The control console of a drill rig hangs on an arm that swings about an upright post. Friction holds it where the driller leaves it.

Datum: the top of the steel plate on which the post is welded.

- Arm's sleeve: from 60 to 120 mm up, with two bronze bushes of 30 mm bore. Their flanges, 42 mm across and 2 thick, lie outside its ends; the bushes' middles are 48 mm apart.
- Disc spring on the upper flange: 31 mm bore, 4.25 mm high when free. At 3.2 mm it gives the 6 kN wanted.
- A flat cap, held by one M12 bolt, presses on the spring.
- Swing stop: a 10 mm cross pin at 84 mm, in a slot of the sleeve.
- Overturning moment 500 N m, from 40 kg of console and a leaning driller.
- Outdoors; 40 a year.

The friction must not depend on how hard someone tightens the bolt, so the post's length sets the spring. Its top is at 125.2 mm: 58 to the lower flange, 64 through sleeve and flanges, and 3.2 for the spring. The cap is bolted down hard on that end, and the spring is then at its 6 kN.

Below 58 mm the post is 44 mm thick, which gives the flange a shoulder and the weld a broad foot. Above, it is 29.92 mm for the bushes.

The weak section is at the cross pin's hole. The bushes share 500 N m as 10.4 kN each, which leaves 312 N m there, on about 1,140 mm³: 274 MPa. Structural steel would have little in hand, so I turn the post from 42CrMo4, which is preheated for its weld. The M12 thread is 22 mm deep, and its drilled hole ends 6 mm above the cross hole.

The part in FreeCAD (millimetres):

```python
"""Shoulder post."""

import math
import FreeCAD as App
import Part
from FreeCAD import Vector

RIGHT = Vector(1, 0, 0)
UP = Vector(0, 0, 1)


def tan(degrees):
    return math.tan(math.radians(degrees))


PITCH = 1.75
TAP_DRILL = 10.2
PIN_PLAY = 0.08
KEEPER_M = 12
KEEPER_DEPTH = 22
SLEEVE_L = 60
# 6 kN on the flanges of two bronze bushes: about 65 N at the console
BORE = 30
FLANGE = 2
POST = 44
STOP_D = 10
STOP_Z = 24
SPRING_H = 3.2  # the DIN 2093 disc spring is drawn as fitted
SHOULDER_POST_H = 58


def turned(profile):
    """Revolves (radius, z) points about z."""
    points = [Vector(r, 0, z) for r, z in profile]
    face = Part.Face(Part.makePolygon(points + points[:1]))
    return face.revolve(Vector(0, 0, 0), UP, 360)


def blind_thread(d, top, depth):
    """A thread, and under it three pitches of its tap drill's hole with the drill's point."""
    r, end = TAP_DRILL / 2, depth + 3 * PITCH
    return turned([
        (0, top),
        (d / 2, top),
        (d / 2, top - depth),
        (r, top - depth),
        (r, top - end),
        (0, top - end - r / tan(59)),
    ])


def pivot_stack():
    return SLEEVE_L + 2 * FLANGE + SPRING_H


def post_profile(height):
    top, r = height + pivot_stack(), (BORE - PIN_PLAY) / 2
    return [(0, 0), (POST / 2, 0), (POST / 2, height), (r, height), (r, top - 0.3), (r - 0.3, top), (0, top)]


def pivot_post(height):
    post = turned(post_profile(height))
    thread = blind_thread(KEEPER_M, height + pivot_stack(), KEEPER_DEPTH)
    stop = Part.makeCylinder(STOP_D / 2, 2 * POST, Vector(-POST, 0, height + FLANGE + STOP_Z), RIGHT)
    return post.cut(thread).cut(stop).removeSplitter()


result = pivot_post(SHOULDER_POST_H)
Part.show(result)
```
